LED boards light a shelf from inside a robot's tower. This part carries a column of them, holds them at the right depth and takes their heat, about 31 W in all.

Datum: the lamps' vertical centre line, and height above the floor.
- The boards' backs lie 32 mm in front of a flat aluminium upright.
- Three boards, 50 × 420 mm, are centred at 507, 948 and 1,389. Each has M3 screws 16 mm forward at −157.5, −31.5 and +94.5 from its centre, and 16 mm aft at +157.5.
- A fourth board ends at 1,968, with M3 screws 16 mm aft at 1,675, 1,793 and 1,958.
- The upright has M4 threads on the centre line, at −157.5 and +94.5 from each of the three centres and at 1,904.
- Free height is 287 to 1,971, where a bracket of the tower's cap lies on the upright. A neighbour stands 28 mm aft of the centre line.
- 250 a year, in still indoor air.

Spacer, mounting plate and heat sink can be one section, so I extrude it in 6063 and anodise it black. It is 1,677 mm long.

The base is 50 mm wide, as the boards are, and 4 mm thick, which gives the fifteen M3 threads eight turns. Four 1.8 mm fins bridge the 32 mm to the upright. They stand at 8 and 24.1 mm either side of the centre. This leaves the centre line free for the seven long M4 screws and the lines at 16 mm free for the board screws.

Fins and base offer about 0.27 m × 1.68 m = 0.45 m² to the air. At 5 W/m²K, 31 W warms the rail by about 14 K. That is an estimate to be tested, since the upright closes the channels behind. The fins' ends also pass heat into the upright.

The part in CadQuery (millimetres):

```python
"""Lamp rail.

Z is the height above the floor, and +Y is forward. The lamps' centre line lies at Y = 47,
the upright's face at X = -208 and the boards' backs at X = -240.
"""

import cadquery as cq

LAMP_Y, LAMP_Z, LAMP_PITCH, STRIP_LAMPS, STRIPS = 47, 318, 63, 7, 3
CLUSTER_Y = (60, -6)
RAIL_W, RAIL_H, RAIL_BASE, RAIL_FIN, RAIL_FINS = 50, 32, 4, 1.8, (-24.1, -8, 8, 24.1)
RAIL_SPAN = (292, 1969)
STRIP_Z = [LAMP_Z + (STRIP_LAMPS * k + STRIP_LAMPS // 2) * LAMP_PITCH for k in range(STRIPS)]
STRIP_SCREWS = [(-16, v * LAMP_PITCH) for v in (-2.5, -0.5, 1.5)] + [(16, 2.5 * LAMP_PITCH)]
STRIP_CLEARS = [(0, v * LAMP_PITCH) for v in (-2.5, 1.5)]
CLUSTER_SCREWS = [(LAMP_Y - 16, 1675), (LAMP_Y - 16, 1958), (LAMP_Y - 16, 1793), (CLUSTER_Y[1] - 16, 1735), (CLUSTER_Y[1] - 16, 1905)]
CLUSTER_CLEARS = [(LAMP_Y, 1904), (CLUSTER_Y[1], 1735), (CLUSTER_Y[1], 1904)]
CLEAR = {3: 3.4, 4: 4.5, 5: 5.5, 6: 6.6, 8: 9}
SPINE_X = (-208, -128)

RAIL_SCREWS = [(LAMP_Y, z + v) for z in STRIP_Z for _, v in STRIP_CLEARS] + CLUSTER_CLEARS
RAIL_X = SPINE_X[0] - RAIL_H
LAMP_BOARD_SCREWS = [(LAMP_Y - u, z + v) for z in STRIP_Z for u, v in STRIP_SCREWS] + CLUSTER_SCREWS


def mine(points):
    """The points that lie on this rail."""
    return [p for p in points if abs(p[0] - LAMP_Y) < RAIL_W / 2]


def drills(points, diameter):
    """Drills along X through the rail, at (y, z) points."""
    return (
        cq.Workplane("YZ", origin=(RAIL_X, 0, 0))
        .pushPoints(points)
        .circle(diameter / 2)
        .extrude(RAIL_H)
    )


length = RAIL_SPAN[1] - RAIL_SPAN[0]

rail = cq.Workplane("XY", origin=(RAIL_X, LAMP_Y, RAIL_SPAN[0])).box(
    RAIL_H, RAIL_W, length, centered=(False, True, False)
)

# Channels between the fins, rounded at the base
for a, b in zip(RAIL_FINS, RAIL_FINS[1:]):
    channel = (
        cq.Workplane("XY", origin=(RAIL_X + RAIL_BASE, LAMP_Y + a + RAIL_FIN / 2, RAIL_SPAN[0]))
        .box(RAIL_H - RAIL_BASE, b - a - RAIL_FIN, length, centered=False)
        .faces("<X")
        .edges("|Z")
        .fillet(1.5)
    )
    rail = rail.cut(channel)

rail = rail.cut(drills(mine(RAIL_SCREWS), CLEAR[4]))
rail = rail.cut(drills(mine(LAMP_BOARD_SCREWS), 3))

result = rail
```
